Between the upper arm and the elbow sits a link that twists 80 degrees each way and carries the elbow's servo. This is the left one, 20 a year. Zero is the twist axis at the underside of the upper arm, z up, y positive to the rear.

Above zero the upper arm holds a bearing of 40 mm bore, z 0 to 7, and a servo horn facing down at z 7 with four M3 threads on a 14 mm circle. The upper arm is about 72 mm across there.

The elbow servo is 25 x 45 x 35 mm with a horn at each side. Its axis is lateral at y -12, z -92, and its tail points up. The forearm's fork hangs on both horns. Its cheeks lie between x 30 and 35 at each side, reach 17 mm above the axis, and fold forward by 120 degrees. The forearm that folds with them is 76 mm across, centred on the twist axis when straight, and has its full width from z -130 down.

Forearm, hand and load weigh 1.2 kg. The servo stalls at 4.9 N m. Dry rooms.

A journal points up and a servo bay opens down, with a skirt round the space between. A filament print would need supports inside, so I sinter it in PA12.

The journal fills the 40 mm bearing, which takes the forearm's bending. No shoulder holds the journal up in the ring, so when the arm hangs, forearm, drum and servo pull on the horn with about 14 N besides its twist. That is little for four M3 screws and the servo's shaft.

The journal is drawn 40.08 mm, a light press, but sintering can stray by 0.3 mm. Try each one in its bearing, sand a tight one and shim a loose one with steel foil, or the horn takes the bending too.

The horn's four screws are driven from below, through straight ways. Two run down through the empty bay and two inside the wall behind it, where they leave 1 mm to the pocket. So the drum goes on before its own servo.

The elbow servo slides up into a bay with walls of 3.3 mm in front, 9.3 mm over most of the back and 2.5 mm or more beside the horns, and is held by its tail. A hollow column ties the bay to the 4 mm roof under the journal. Round it hangs a skirt of 72 mm diameter and 2.5 mm wall, to match the upper arm, with a window on the inner side and a rib behind.

The skirt ends at z -48, so the forearm can fold. At 120 degrees only 0.6 mm is left between it and the skirt's front edge, so fold it by hand first, and file that edge if it rubs. Only two narrow guards go on to z -72, 3 mm above the fork's cheeks. Slots and a stud take cable ties.

The model, in FreeCAD:

```python
"""Left elbow drum."""

import math
import FreeCAD as App
import Part
from FreeCAD import Vector

X, Y, Z = Vector(1, 0, 0), Vector(0, 1, 0), Vector(0, 0, 1)
HERE = App.Placement()
WALL = 2.5
PLAY = 0.2  # round a servo in its bay, each side
PRESS = 0.08
LEAD_IN, SEAM = 0.6, 0.8  # a seam is a groove half as deep as it is wide
GAP = 1  # between links that turn on each other
LEAD_HOLE = 11.5  # passes a bus plug of 10 x 4
SERVO_SCREW = (2, 2.4, 4.6)  # grip, clear, room
HORN_SCREW = (4.5, 3.4, 6.4)
BEARING_BORE, BEARING_WIDTH, BEARING_RING = 40, 7, 43.5  # 6808
# Medium servo
SERVO_WIDTH, SERVO_HEAD, SERVO_TAIL = 25, 10, 35
SERVO_HALF, SERVO_FACE = 17.5, 20.5
SERVO_HORN, SERVO_CIRCLE = 20, 14
SERVO_MOUNT = (9, -31)
SERVO_SOCKET = -23
ELBOW = Vector(0, -12, -92)  # ahead of both links, so that the arm folds
ARM_D = 72
ELBOW_SKIRT = -48


def on(point, z, y):
    """A place at a point, with its z axis and its y axis."""
    return App.Placement(point, App.Rotation(y.cross(z), y, z))


def shift(x, y, z):
    return App.Placement(Vector(x, y, z), App.Rotation())


def polar(radius, angle):
    return radius * math.cos(math.radians(angle)), radius * math.sin(math.radians(angle))


def disc(d, u=0, v=0):
    return Part.Face(Part.Wire(Part.Circle(Vector(u, v, 0), Z, d / 2).toShape()))


def poly(*corners):
    """Corners (u, v), or (u, v, radius)."""
    points = [Vector(c[0], c[1], 0) for c in corners]
    bends = []
    for i, corner in enumerate(corners):
        point = points[i]
        radius = corner[2] if len(corner) > 2 else 0
        if not radius:
            bends.append((point, None, point))
            continue
        back = (points[i - 1] - point).normalize()
        ahead = (points[(i + 1) % len(points)] - point).normalize()
        half = back.getAngle(ahead) / 2
        reach = radius / math.tan(half)
        middle = point + (back + ahead).normalize() * (radius / math.sin(half) - radius)
        bends.append((point + back * reach, middle, point + ahead * reach))
    edges = []
    for i, (start, middle, end) in enumerate(bends):
        edges.append(Part.LineSegment(bends[i - 1][2], start).toShape())
        if middle is not None:
            edges.append(Part.Arc(start, middle, end).toShape())
    return Part.Face(Part.Wire(edges))


def rect(u0, u1, v0, v1, radius=0):
    return poly((u0, v0, radius), (u1, v0, radius), (u1, v1, radius), (u0, v1, radius))


def lobe(a, b, d):
    """Two equal circles and the tangents between them."""
    a, b = Vector(a[0], a[1], 0), Vector(b[0], b[1], 0)
    along = (b - a).normalize() * (d / 2)
    left = Z.cross(along)
    return Part.Face(Part.Wire([
        Part.Arc(a + left, a - along, a - left).toShape(),
        Part.LineSegment(a - left, b - left).toShape(),
        Part.Arc(b - left, b + along, b + left).toShape(),
        Part.LineSegment(b + left, a + left).toShape(),
    ]))


def pad(axis, outline, start, end, at=HERE):
    """Extrudes an outline along an axis. X: (y, z); Y: (x, z); Z: (x, y)."""
    direction, turn = {
        "X": (X, App.Rotation(Y, Z, X)),
        "Y": (Y, App.Rotation(X, 90)),
        "Z": (Z, App.Rotation()),
    }[axis]
    place = at * App.Placement(direction * start, turn)
    face = outline.transformed(place.toMatrix())
    return face.extrude(at.Rotation.multVec(direction) * (end - start))


def block(x0, x1, y0, y1, z0, z1, at=HERE):
    box = Part.makeBox(x1 - x0, y1 - y0, z1 - z0, Vector(x0, y0, z0))
    return box.transformed(at.toMatrix())


def spun(profile, at=HERE):
    """Revolves corners (radius, z) about the z axis of a place."""
    face = poly(*profile).transformed(App.Placement(Vector(), App.Rotation(X, 90)).toMatrix())
    return face.revolve(Vector(0, 0, 0), Z, 360).transformed(at.toMatrix())


def drill(screw, places, reach):
    """Head room and clearance."""
    grip, clear, room = screw
    end = -grip - 0.1
    profile = [(0, reach), (room / 2, reach), (room / 2, 0), (clear / 2, 0), (clear / 2, end), (0, end)]
    return [spun(profile, place) for place in places]


def horn_screws(at, reach):
    places = [at * shift(*polar(SERVO_CIRCLE / 2, 45 + 90 * k), SERVO_FACE + HORN_SCREW[0]) for k in range(4)]
    return drill(HORN_SCREW, places, reach)


def tail_screws(at, reach):
    places = [at * shift(side * SERVO_MOUNT[0], SERVO_MOUNT[1], SERVO_HALF + SERVO_SCREW[0]) for side in (-1, 1)]
    return drill(SERVO_SCREW, places, reach)


def bay_walls(at, head, wall=3.3):
    """The block round a servo's tail, as far as head."""
    half = SERVO_WIDTH / 2 + PLAY + wall
    tail = -SERVO_TAIL - PLAY - wall
    outline = poly((-half, head), (-half, tail, 3), (half, tail, 3), (half, head))
    return pad("Z", outline, -(SERVO_FACE - 0.3), SERVO_FACE - 0.3, at)


def bay(at, slide, leads, reach):
    """A servo's pocket. It slides in tail first; leads: the length of the plug holes at -x and +x."""
    half, horn = SERVO_WIDTH / 2 + PLAY, SERVO_HORN + 1.5
    return [
        block(-half, half, -SERVO_TAIL - PLAY, SERVO_HEAD + PLAY + slide, -SERVO_HALF - PLAY, SERVO_HALF, at),
        pad("Z", lobe((0, 0), (0, slide + SERVO_HEAD), horn), -SERVO_FACE - 0.3, SERVO_FACE + 0.3, at),
        pad("X", disc(LEAD_HOLE, SERVO_SOCKET, 0), -half - leads[0], half + leads[1], at),
    ] + tail_screws(at, reach)


def journal(at):
    """A pressed inner ring's hub from z = 0 up, and the shoulder that sets the gap."""
    r, top = (BEARING_BORE + PRESS) / 2, BEARING_WIDTH
    return spun([(0, 0), (r - LEAD_IN, 0), (r, LEAD_IN), (r, top), (BEARING_RING / 2, top), (BEARING_RING / 2, top + GAP + 1), (0, top + GAP + 1)], at)


ELBOW_SERVO = on(ELBOW, X, -Z)


def make_left_elbow_drum():
    r, twist = ARM_D / 2, on(Z * (BEARING_WIDTH + SERVO_FACE), -Z, Y)
    tail = ELBOW.z + SERVO_TAIL
    part = spun([(0, -GAP), (r, -GAP), (r, ELBOW_SKIRT + 1), (r - 1, ELBOW_SKIRT), (r - WALL, ELBOW_SKIRT), (r - WALL, -5), (0, -5)])
    # the seams round its skirt and down its front
    part = part.cut(spun([(r - SEAM / 2, -40), (r + 1, -40), (r + 1, -40 - SEAM), (r - SEAM / 2, -40 - SEAM)]))
    part = part.cut(block(r - SEAM / 2, r + 1, -SEAM / 2, SEAM / 2, ELBOW_SKIRT, 0, App.Placement(Vector(), App.Rotation(Z, -72))))
    for side in (-1, 1):
        # guards over the elbow's cheeks
        guard = poly((-13, ELBOW_SKIRT + 2), (-9, -72, 3), (9, -72, 3), (13, ELBOW_SKIRT + 2))
        part = part.fuse(pad("X", guard, side * 31.5, side * 34.5))
    part = part.cut(pad("X", rect(-40, 16, ELBOW_SKIRT + 6, -12, 4), -40, -13))  # the window on the inner side
    part = part.fuse(pad("Z", rect(-20, 20, ELBOW.y - 12, 10, 4), tail, -4)).removeSplitter()
    part = part.cut(pad("Z", rect(-16, 16, ELBOW.y - 15, -9, 2), tail + 4, -5))
    part = part.fuse(block(-1.5, 1.5, 9, r - 1, ELBOW_SKIRT, -4))  # a rib braces the skirt
    part = part.fuse(bay_walls(ELBOW_SERVO, -8))
    part = part.fuse(block(-20, 20, ELBOW.y + 13, 10, ELBOW.z + 14, tail))
    part = part.fuse(journal(twist * shift(0, 0, SERVO_FACE))).removeSplitter()
    part = part.cut(pad("Z", rect(-16.5, 16.5, -6, 7, 2), tail + 4, -5))  # the column is a tube
    part = part.fuse(pad("X", disc(6, 0, -36), r - 1, r + 7)).removeSplitter()  # a stud for a cable tie
    part = part.cut(pad("X", lobe((0, -13), (0, -21), 3), r - 4, r + 1))
    for cutter in bay(ELBOW_SERVO, slide=10, leads=(12, 12), reach=20):
        part = part.cut(cutter)
    for z in (-10, -36):
        part = part.cut(pad("Y", lobe((-3, z), (-3, z - 4), 3), -40, -30))
    for cutter in horn_screws(twist, 95):
        part = part.cut(cutter)
    return part.removeSplitter()


result = make_left_elbow_drum()
Part.show(result)
```
